We need the pin that tells an RF power unit's safety interlock that the cover is shut. It stands square on the cover's inner face, which is the datum for all heights here, and moves with the cover.

- **Cover:** 2 mm aluminium sheet. On the pin's axis it has a 4.1 mm hole, countersunk outside for a flush M3 head.
- **Guard:** a fixed block with a 7.5 mm bore on the same axis, from 5 to 17 mm up. It keeps fingers off the switch. The pin must find this bore blind as the cover goes on.
- **Switch:** its button, 2.8 x 4.2 mm, is above the bore. The contact changes over with the button's end at 18.8 to 19.6 mm, varying from switch to switch. The switch's case begins at 20.8 mm.

The contact must close with every switch when the cover is shut, and open before the cover has risen 1.5 mm at the pin. The only working load is the button's light spring. The air is clean and dry, 5 to 40 °C. We build 400 units a year, with one pin in each.

Length is what matters here. The pin must pass 19.6 mm to close the latest switch. To open the earliest one within 1.5 mm of lift, it may be at most 18.8 + 1.5 = 20.3 mm long. I make it 20 mm, so the contact opens after 0.4 to 1.2 mm, and the tip stays 0.8 mm short of the switch's case.

A diameter of 6 mm leaves 0.75 mm all round in the guard's bore. It also covers the cover's 4.1 mm hole, with a ring 0.95 mm wide to stand on. A 0.8 mm chamfer narrows the tip to 4.4 mm, so it enters the bore even when the cover arrives a little to one side.

The foot is tapped M3, 7.5 mm deep. An M3 x 8 screw reaches 8 - 2 = 6 mm into it, so it clamps the sheet before it runs out of thread.

I use free-cutting C360 brass, which taps cleanly and needs no coating in dry air. Drawn 6 mm bar already has the right diameter, so its side needs no turning.

The part in CadQuery (millimetres):

```python
"""Striker."""

import cadquery as cq

PITCH = {3: 0.5, 4: 0.7, 6: 1, 8: 1.25}
STRIKER_D, STRIKER_L, STRIKER_TAP, STRIKER_LEAD = 6, 20, 7.5, 0.8


def blind(d, depth):
    """Holes that end in the drill's point."""
    return (
        cq.Workplane("XZ")
        .polyline([(0, 0), (d / 2, 0), (d / 2, depth), (0, depth + 0.3 * d)])
        .close()
        .revolve(360, (0, 0), (0, 1))
    )


def tapped(thread, depth):
    drilled = blind(thread - PITCH[thread], depth + 2 * PITCH[thread])
    return drilled.union(cq.Workplane("XY").circle(thread / 2).extrude(depth))


result = (
    cq.Workplane("XY")
    .circle(STRIKER_D / 2)
    .extrude(STRIKER_L)
    .faces(">Z")
    .edges()
    .chamfer(STRIKER_LEAD)
    .cut(tapped(3, STRIKER_TAP))
)
```
